Please design the cover for the front service opening in a robot's skirt. It should sit flush, come off from below and survive shoes and trolley wheels.

All sizes are from the robot's axis at floor level, front toward -y. The opening is 128 mm wide at its top edge, z = 113, and about 130 mm at the bottom. Its rear edge, in the skirt's floor, is at y = -184. The skirt's outside is flat at z = 25 out to radius 227, with a 5 mm rounded corner. From there it rises to radius 236 at z = 64 and on toward radius 243.5 at z = 133.

Inside, a steel base plate of radius 228 has its underside at z = 74, with M4 threads at (±38, -203). Nothing may hang below z = 25, because the robot crosses sills. We make 1,000 a year.

Flush on a curved, stepped skin means the piece must repeat the skirt's profile, so it is an ABS moulding with a 3 mm wall. It leaves a 0.5 mm gap all round. Its sides taper with the opening, which also lets it go in and out from below.

The threads are 49 mm above the underside. A plain hole would need long screws that squeeze a hollow shell. Instead two wells rise from the floor to the base plate and seat on it. Each has an 11 mm bore for the driver and a 3 mm end wall with a 4.5 mm hole. Short M4 screws then clamp plastic directly against steel, and their heads sit deep inside, where no sill or shoe reaches them.

The wells have 1.5° of draft and stand clear of the outer wall, so the tool opens straight.

On the floor alone, the front wall would be too weak for shoes and trolley wheels. Its sides and top are free, and the base plate's rim is 6 mm behind it. A push of 100 N at the top edge, 86 mm above the floor's middle, would bend the floor with 8.6 N m. In a section of 129 x 3 mm that is 44 MPa, about where ABS yields, and a kick can be several times as hard. So the wall has eight upright ribs inside, 16 mm apart, from z = 44 to the top edge. At the plate their inner edges stand at radius 228.5, so that they pass the steel on the way in and lean on its rim when the wall is struck.

The same push then bends the wall over the rim, 38.5 mm below the top edge, with 3.9 N m. The ribs are 2 mm thick and 5.6 mm deep there. Reckoned as a flat wall with its ribs, that is 13 MPa, and a kick of 300 N spread over the width makes 39 MPa, still under yield. The ribs taper upward by 0.5° a side, so they leave the tool the same way as the wells.

CAD program (CadQuery, mm):

```python
"""Hatch."""

import math
import cadquery as cq

WALL = 3
LIP_H = 3
WELL_D = 11
CLEAR = {3: 3.4, 4: 4.5, 5: 5.5, 6: 6.6}
FLOOR_Z, FLOOR_R = 25, 227
KNEE_Z, KNEE_R = 64, 236
SKIRT_Z, SKIRT_R = 133, 243.5
HATCH_X, HATCH_Z, HATCH_BACK_Y = 64, 113, -185
BASE_Z = 74
RIB_AZ, RIB_Z, RIB_R, RIB_T = range(-14, 15, 4), 42, 228.5, 2  # radius and thickness at the base plate's underside


def pair(x, y):
    return [(x, y), (-x, y)]


HATCH_WELLS = pair(38, -203)


def pillars(d, spots, root, tip, draft=0.6):
    """Round upright bosses from root to tip, d across at the tip."""
    height = tip - root
    cone = cq.Solid.makeCone(d / 2 + height * math.tan(math.radians(draft)), d / 2, height)
    return (
        cq.Workplane("XY", origin=(0, 0, root))
        .pushPoints(spots)
        .eachpoint(lambda loc: cone.moved(loc), useLocalCoordinates=True)
    )


def wells(spots, root, tip, inside=False):
    """Screw wells that stand on a wall at root and seat at tip; with inside, the room for the driver."""
    if inside:
        return pillars(WELL_D, spots, root - 1, tip - WALL, 1.5)
    return pillars(WELL_D + 5, spots, root + 1, tip, 1.5)


SKIRT_SKIN = [(0, FLOOR_Z), (FLOOR_R, FLOOR_Z), (KNEE_R, KNEE_Z), (SKIRT_R, SKIRT_Z)]
SKIRT_ROOM = [(SKIRT_R - WALL + 0.3, SKIRT_Z + LIP_H), (KNEE_R - WALL, KNEE_Z), (FLOOR_R - 2.4, FLOOR_Z + WALL), (0, FLOOR_Z + WALL)]


def skirt():
    section = (
        cq.Sketch()
        .polygon(SKIRT_SKIN + SKIRT_ROOM + SKIRT_SKIN[:1])
        .vertices(cq.selectors.NearestToPointSelector((FLOOR_R, FLOOR_Z, 0)))
        .fillet(5)
        .reset()
        .vertices(cq.selectors.NearestToPointSelector((FLOOR_R - 2.4, FLOOR_Z + WALL, 0)))
        .fillet(4)
        .reset()
    )
    return cq.Workplane("XZ").placeSketch(section).revolve(360, (0, 0, 0), (0, 1, 0))


def hatch_room(less=0):
    top = HATCH_Z - less
    width = 2 * (HATCH_X - less)
    return (
        cq.Workplane("XY", origin=(0, HATCH_BACK_Y - less - 50, FLOOR_Z - 1))
        .rect(width + 2, 102)
        .workplane(offset=top - (FLOOR_Z - 1))
        .rect(width, 100)
        .loft(ruled=True)
    )


def wall_ribs():
    """Upright ribs that lean on the base plate's rim when the wall is struck. They taper upward, the way the tool's core leaves."""
    low, high = [(z - BASE_Z) * math.tan(math.radians(0.5)) for z in (RIB_Z, HATCH_Z)]
    half = WALL / 2  # they end in the middle of the wall
    body = (
        cq.Workplane("XZ")
        .polyline([(0, FLOOR_Z), (FLOOR_R - half, FLOOR_Z), (KNEE_R - half, KNEE_Z), (SKIRT_R - half, SKIRT_Z), (0, SKIRT_Z)])
        .close()
        .revolve(360, (0, 0, 0), (0, 1, 0))
    )
    rib = (
        cq.Workplane("XY", origin=(0, -RIB_R - low - 10, RIB_Z))
        .rect(RIB_T - 2 * low, 20)
        .workplane(offset=HATCH_Z - RIB_Z)
        .center(0, low - high)
        .rect(RIB_T - 2 * high, 20)
        .loft(ruled=True)
        .intersect(body)
    )
    return [rib.rotate((0, 0, 0), (0, 0, 1), az) for az in RIB_AZ]


part = skirt()
for rib in wall_ribs():
    part = part.union(rib)

bores = (
    cq.Workplane("XY", origin=(0, 0, FLOOR_Z))
    .pushPoints(HATCH_WELLS)
    .circle(CLEAR[4] / 2)
    .extrude(BASE_Z - FLOOR_Z)
)

result = (
    part.intersect(hatch_room(0.5))
    .union(wells(HATCH_WELLS, FLOOR_Z, BASE_Z))
    .cut(wells(HATCH_WELLS, FLOOR_Z, BASE_Z, True))
    .cut(bores)
)
```
